A welding robot's forearm rolls about its own axis. This piece joins the roll reducer's output to the forearm tube, and the torch cable passes through its middle.

Datum: the reducer's output face, forward positive.
- Output: 139.94 mm across, eight M6 threads on a 122 circle. The fixed case behind is 170 across; its bolt heads reach −12.
- Forearm tube: face at +25, recess 140 across and 4 deep, eight M6 screws on a 158 circle (first at 22.5°), one 5 mm dowel on top at radius 79.
- Cable guard tube: 43.9 across, with a 70 mm flange on the forearm side and three M4 screws on a 58 circle.
- Zero plate on the right side: four M4 screws, ±17 across, at −1 and +18. Setting pin: 6 mm hole on top at +3, 8 to the left of the middle.
- Peak torque 183 N m; overhanging weight about 140 N m.
- The forearm comes off for belt changes. 800 a year.

Two centrings must agree, or the forearm wobbles as it rolls. That makes it a turned part: a 140 mm bore, 10 mm deep, sits on the reducer's output, and a 139.88 mm spigot, 3.5 mm long, enters the tube.

I choose C45 because the forearm's threads are used again at every belt change. It is turned from 180 mm round bar and bored out: the web reaches in to 44 mm, and tube of this size is not stocked with so small a bore.

Between the two bores stands a 13 mm web. The output screws clamp it, each holding 183/(8 × 0.061) = 375 N by friction, which is little for an M6. The web's 44 mm bore takes the guard tube, and its M4 threads go right through.

The outside is 172 mm. That leaves a 16 mm wide ring round the spigot for the tube's M6 threads and the dowel. The hub starts at −10, 2 mm clear of the case's bolt heads. A flat milled 4 mm deep seats the zero plate, and the setting hole is reamed from the top.

CAD program (FreeCAD, mm):

```python
"""J4 hub. z runs forward along the roll axis, and the reducer's output face, the brief's datum, is at z = 225. -X is up, -Y is right."""

import math
import FreeCAD as App
import Part
from FreeCAD import Vector

LEAD_IN = 0.8
PILOT_PLAY = 0.06  # comes off the large spigots
PITCH = {3: 0.5, 4: 0.7, 5: 0.8, 6: 1, 8: 1.25, 10: 1.5, 12: 1.75, 16: 2, 20: 2.5}
CLEARANCE = {3: 3.4, 4: 4.5, 5: 5.5, 6: 6.6, 8: 9, 10: 11, 12: 13.5, 16: 18}
UP_Z = Vector(0, 0, 1)


def circle_of(count, pitch_circle, z, first=0):
    angles = [math.radians(first + 360 * k / count) for k in range(count)]
    return [Vector(pitch_circle / 2 * math.cos(a), pitch_circle / 2 * math.sin(a), z) for a in angles]


def turned(profile):
    """A turned body from its (radius, z) corners."""
    points = [Vector(r, 0, z) for r, z in profile]
    return Part.Face(Part.makePolygon(points + points[:1])).revolve(Vector(0, 0, 0), UP_Z, 360)


def through(points, d, depth):
    """Holes down from points, right through a wall."""
    return [Part.makeCylinder(d / 2, depth, p, -UP_Z) for p in points]


def blind(points, out, d, depth, drill, drilled, tip):
    """Blind holes that go in from a side which looks along out. drilled: how deep the drill's full diameter goes."""
    profile = [(0, -drilled - tip), (drill / 2, -drilled)]
    if drilled > depth:
        profile.append((drill / 2, -depth))
    profile += [(d / 2, -depth), (d / 2, 0), (0, 0)]
    holes = []
    for p in points:
        hole = turned(profile)
        hole.Placement = App.Placement(p, App.Rotation(UP_Z, out))
        holes.append(hole)
    return holes


def tapped(points, out, size, length, grip):
    """Blind tapped holes for cap screws. grip: from the tapped face to under the heads."""
    depth = math.ceil(length - grip + 1.6 * PITCH[size])
    drill = round(size - PITCH[size] + 0.01, 1)
    return blind(points, out, size, depth, drill, depth + 2 * PITCH[size], 0.18 * drill)


def reamed(points, out, d, depth, in_jig=False):
    """in_jig: the jig's drills have a longer point, and its reamers cut to the bottom."""
    drill = d - 0.2
    return blind(points, out, d, depth, drill, depth + (0 if in_jig else 1), (0.3 if in_jig else 0.18) * drill)


J4_CASE_FRONT = 207
J4_ZERO_ASIDE = 8
COLLAR_D = 172
TUBE_REAR = 250
TUBE_FLANGE = 12
TUBE_SPIGOT_D = 140
COLLAR_SCREWS = tapped(circle_of(8, 158, TUBE_REAR, 22.5), UP_Z, 6, 20, TUBE_FLANGE - 2)
COLLAR_DOWEL = reamed([Vector(-79, 0, TUBE_REAR)], UP_Z, 5, 7)  # clocks the tube on the hub

J4_HUB_REAR = J4_CASE_FRONT + 8  # clear of the heads of the reducer's bolts
J4_FACE, J4_OUTPUT_D, J4_WEB, J4_GUARD_D = 225, 140, 238, 44

# (radius, z) up the outside and down the inside, with the outer corners chamfered
collar_r = COLLAR_D / 2
spigot_r = TUBE_SPIGOT_D / 2 - PILOT_PLAY
spigot_bore_r = (TUBE_SPIGOT_D - 6) / 2
output_r = J4_OUTPUT_D / 2
guard_r = J4_GUARD_D / 2
front = TUBE_REAR + 3.5
J4_HUB = turned([
    (collar_r - LEAD_IN, J4_HUB_REAR), (collar_r, J4_HUB_REAR + LEAD_IN),
    (collar_r, TUBE_REAR - LEAD_IN), (collar_r - LEAD_IN, TUBE_REAR),
    (spigot_r, TUBE_REAR),
    (spigot_r, front - LEAD_IN), (spigot_r - LEAD_IN, front),
    (spigot_bore_r + LEAD_IN, front), (spigot_bore_r, front - LEAD_IN),
    (spigot_bore_r, J4_WEB),
    (guard_r + LEAD_IN, J4_WEB), (guard_r, J4_WEB - LEAD_IN),
    (guard_r, J4_FACE + LEAD_IN), (guard_r + LEAD_IN, J4_FACE),
    (output_r, J4_FACE),
    (output_r, J4_HUB_REAR + LEAD_IN), (output_r + LEAD_IN, J4_HUB_REAR),
])

J4_OUTPUT_SCREWS = through(circle_of(8, 122, J4_WEB), CLEARANCE[6], J4_WEB - J4_FACE)
J4_GUARD_SCREWS = through(circle_of(3, 58, J4_WEB), 4, J4_WEB - J4_FACE)
MARK_SCREWS = tapped([Vector(x, -82, z) for x in (-17, 17) for z in (224, 243)], Vector(0, -1, 0), 4, 8, 3)

# One of two reamed holes on either side of a joint. At the joint's zero a setting block's two pins go into them.
zero_hole = reamed([Vector(-COLLAR_D / 2, J4_ZERO_ASIDE, 228)], Vector(-1, 0, 0), 6, 8, in_jig=True)

# The flat under the mark
pocket = Part.makeBox(84, 5, 264 - (J4_HUB_REAR - 11), Vector(-42, -87, J4_HUB_REAR - 11))

result = J4_HUB.cut(pocket)
result = result.cut(J4_OUTPUT_SCREWS + J4_GUARD_SCREWS + COLLAR_SCREWS + COLLAR_DOWEL + MARK_SCREWS + zero_hole)
Part.show(result)
```
